Where two housings of a robot arm meet, a ring of screws and a narrow gap lie open to splashing water. This part covers both.

- It sits on a round seat 146 mm across and 11 mm wide. A shoulder about 148 mm across bounds the seat on one side.
- On the other side is a 1 mm gap, then the flat face of the next housing, 148 to 149 mm across. At some seams that housing turns, at up to 120° a second.
- Twelve M4 countersunk heads lie 0.2 mm below the seat's surface.
- It must come off by hand for service and go back on without tools or glue.
- Greenhouse air, sunlight and water; the joint is to reach IP54.
- 30 a year.

The cover has to grip without glue and still come off by hand, so it is an elastic ring, stretched on. EPDM stands water and sunlight.

Its bore is 144 mm. On the 146 mm seat it stretches by 2/144, or 1.4%, enough to hold and seal while fingers can still lift it. The wall is 3 mm, stiff enough to bridge the sunk screw heads and the gap without sagging in.

The width is 12.4 ± 0.2 mm: 11 for the seat, 1 for the gap and 0.4 to spare. One edge rests against the shoulder, and the other touches the next housing's face and wipes it. A width of just 12 mm wouldn't reach: a ring stretched by 1.4% narrows by half as much, there 0.08 mm, and stops short of the face, so splashes can enter. With the 0.4 mm to spare, the edge presses on the face by 0.1 to 0.5 mm once the ring is on its seat. Where that housing turns, the edge is greased, with silicone grease only, because mineral grease swells EPDM; it rubs at only about 0.16 m/s.

The section is a plain rectangle, so a simple two-plate mould makes it. There is no joint in the ring to open or let water through.

The model, in build123d:

```python
"""Large seam band, drawn unstretched. z = 0 is the next housing's face; the seat's shoulder is at z = -12."""

from dataclasses import dataclass
from build123d import *

CAM_GRIP = 1 / 600  # interference of a wave generator's seat, in diameters: it is tight in the widest H7 bore


@dataclass(frozen=True)
class JointSize:
    name: str
    d: float  # housing
    wall: float  # at the cap seam
    axis: float  # output face to the port's axis
    port: float  # joint axis to the port's face
    top: float  # output face to the top of the cap
    seam: float  # the slanted cap seam, on the axis
    slant: float
    cap_round: float
    band: float  # width of the seam band and of the sleeve under it
    spigot: float  # output flange, and the sleeve's bore
    radial: tuple  # screws under the band: size, length, count
    mouth: tuple  # recess for the clamp ring: diameter, depth
    ring_screws: tuple  # size, length, count, circle
    bearing: tuple  # crossed roller: bore, outside, width
    seal: tuple  # bore, outside, width
    dish: float  # recess in the output flange
    flange_screws: tuple  # size, length, count, circle
    hub_back: float  # the flexspline's seat
    gear: int  # frame size of the strain wave set: pitch circle in tenths of an inch
    spline: tuple  # circular spline: outside, width
    spline_screws: tuple  # size, length, count, circle
    cup: tuple  # flexspline: boss, bore, boss thickness, boss to circular spline
    cup_screws: tuple  # size, length, count, circle
    nut_ring: float  # thickness of the tapped ring inside the flexspline
    cam_hub: float  # the wave generator's hub stands this far past the spline
    ball: tuple  # motor shaft bearings: number, bore, outside, width
    shoulder: float  # of the motor shaft, beside its bearings
    tube: tuple  # cable tube: outside, wall
    bush: tuple  # steadies the cable tube in the motor shaft: outside, length
    web: float  # back of the wall between gear and motor
    motor: tuple  # stator outside, stack, length over windings, stator bore, rotor bore
    star: tuple  # brake star: outside, hub, its seat on the shaft, thickness, screw circle of its clutch plate, radius of the pin
    star_arm: tuple  # width at the hub and at the tip, radius at the root
    pin: tuple  # brake pin, and the thread on its solenoid's nose
    spring: tuple  # wave spring of the brake's clutch: sheet, waves
    preload: tuple  # wave washer behind the floating motor bearing: sheet, waves
    bell: tuple  # end bell: outside, inside, screw circle, screw length
    posts: tuple  # standoffs: count, length over the board
    encoder: float  # diameter of both encoder rings
    wire: float  # power wires of 2.5, 1.5 or 0.5 mm2
    bus: tuple  # power plugs beside the board's hole and at its notch, and how far the first stands from the axis
    bridge: tuple  # the first transistor of the board's three half bridges
    rated: float
    peak: float
    speed: float
    grams: tuple  # circular spline, flexspline, wave generator, stator, rotor, outer and inner bearing ring
    motor_torque: float

    r = property(lambda s: s.d / 2)
    seat = property(lambda s: s.d - 2 * BAND_SUNK)
    band_bore = property(lambda s: s.seat - BAND_STRETCH)
    pitch_d = property(lambda s: s.gear * 2.54)
    bearing_z = property(lambda s: s.mouth[1])
    bearing_back = property(lambda s: s.bearing_z + s.bearing[2])
    hub_z = property(lambda s: s.bearing_z + FLANGE_PILOT)
    cup_screw_z = property(lambda s: s.hub_z + s.cup_screws[0] + 1)
    spider_z = property(lambda s: s.dish_z + 2)
    ring_z = property(lambda s: RING_SUNK + s.ring_screws[0])
    dish_z = property(lambda s: -SEAM_GAP - s.band + DISH_DEPTH)
    spline_z = property(lambda s: s.hub_back + s.cup[3])
    web_z = property(lambda s: s.spline_z + s.spline[1])
    front_z = property(lambda s: s.web_z + s.cam_hub)
    cam_seat = property(lambda s: round((s.ball[1] - SEAT_STEP) * (1 + CAM_GRIP), 2))
    overhang = property(lambda s: (s.motor[2] - s.motor[1]) / 2)
    stack_z = property(lambda s: s.web + 1 + s.overhang)
    winding_top = property(lambda s: s.web + 1 + s.motor[2])
    lead_r = property(lambda s: s.motor[0] / 2 - 4.5)
    star_z = property(lambda s: s.winding_top + 2.5)
    bell_z = property(lambda s: s.winding_top - 2)
    step_z = property(lambda s: s.bell_z + 2)
    spring_z = property(lambda s: s.star_z - SPRING_H)
    star_top = property(lambda s: s.star_z + s.star[3])
    rear_z = property(lambda s: s.star_top + CLUTCH_T + 1)
    bell_top = property(lambda s: s.rear_z + s.ball[3] + PRELOAD_H + 1)
    solenoid_z = property(lambda s: s.bell_top - SOLENOID_SUNK)
    shaft_top = property(lambda s: s.bell_top + READER[2])
    tube_top = property(lambda s: s.bell_top + 2 * READER[2])
    magnet_z = property(lambda s: s.bell_top + (READER[2] - ENCODER_W) / 2)
    bush_z = property(lambda s: s.shaft_top - s.bush[1])
    journal_z = property(lambda s: s.bush_z - 3)
    reader_r = property(lambda s: s.encoder / 2 + AIR_GAP + READER[1] / 2)
    post_turn = property(lambda s: 180 / s.posts[0])
    board_z = property(lambda s: s.bell_top + BOARD_POST)
    board_flat = property(lambda s: s.bell[0] / 2 - BOARD_NOTCH)
    boss_z = property(lambda s: s.board_z + BOARD_T + s.posts[1])
    wire_z = property(lambda s: s.board_z + BOARD_T + PLUG_H)
    gap_r = property(lambda s: (s.bell[0] / 2 + s.r - s.wall) / 2)
    rim_r = property(lambda s: s.r - s.wall - 0.7)
    core = property(lambda s: min(s.wire, MOTOR_CORE))
    port_top = property(lambda s: s.axis + s.spigot / 2 - 9)
    drop_x = property(lambda s: s.bell[0] / 2 + 8)


SEAM_GAP = 1  # between a housing and the sleeve that its output turns
BAND_T, BAND_SUNK, BAND_STRETCH = 2, 1.5, 2  # a seam band is stretched over its seat
BAND_SPARE = 0.4  # it is moulded this much wider than seat and gap: stretching takes 0.1, and the rest presses on the next housing's face
FLANGE_PILOT, DISH_DEPTH, RING_SUNK = 3, 5, 0.5
BOARD_T = 1.6
BOARD_NOTCH = 6
BOARD_POST = 12
READER = (17, 9, 5)  # along the ring, away from it, along the shaft
AIR_GAP = 0.3
ENCODER_W = 3.5
SOLENOID_SUNK = 3
PRELOAD_H = 1
SEAT_STEP = 1
CLUTCH_T = 2
SPRING_H = 1.8
PLUG_H = 2.7
MOTOR_CORE = 2.2
LARGE = JointSize("Large", d=149, wall=5, axis=84, port=91, top=170, seam=143, slant=13.5, cap_round=14, band=11, spigot=137, radial=(4, 12, 12),
                  mouth=(142, 10), ring_screws=(5, 12, 8, 131), bearing=(80, 120, 16), seal=(95, 110, 8), dish=108, flange_screws=(6, 30, 12, 68), hub_back=31,
                  gear=32, spline=(110, 14), spline_screws=(5, 25, 12, 100), cup=(52, 26, 6.8, 23.8), cup_screws=(5, 25, 8, 40), nut_ring=6, cam_hub=6.2,
                  ball=(6805, 25, 37, 7), shoulder=30, tube=(18, 1), bush=(20, 20), web=87, motor=(100, 21, 33, 75, 62), star=(84, 62, 51, 1.5, 44, 40), star_arm=(7, 4, 6),
                  pin=(6, 10), spring=(0.6, 5), preload=(0.4, 4), bell=(128, 106, 117, 25), posts=(4, 10), encoder=44, wire=2.6, bus=("XT30", "XT30", 19), bridge=(-19, -27), rated=247, peak=330, speed=120,
                  grams=(445, 178, 267, 670, 235, 402, 298), motor_torque=3.3)


def half_section(*points):
    """The half section of a round piece from (diameter, z) corners; a third figure breaks that corner."""
    line = []
    for k, (d, z, *broken) in enumerate(points):
        here = Vector(d / 2, z)
        beside = [Vector(p[0] / 2, p[1]) for p in (points[k - 1], points[(k + 1) % len(points)])]
        line += [here + (other - here).normalized() * broken[0] for other in beside] if broken else [here]
    with BuildSketch(Plane.XZ, mode=Mode.PRIVATE) as section:
        with BuildLine():
            Polyline(line, close=True)
        make_face()
    return section.sketch


def ring_section(bore, outside, z0, z1):
    return half_section((bore, z0), (outside, z0), (outside, z1), (bore, z1))


s = LARGE

with BuildPart() as part:
    revolve(ring_section(s.band_bore, s.seat + 2 * BAND_T, -SEAM_GAP - s.band, BAND_SPARE), Axis.Z)

result = part.part
```
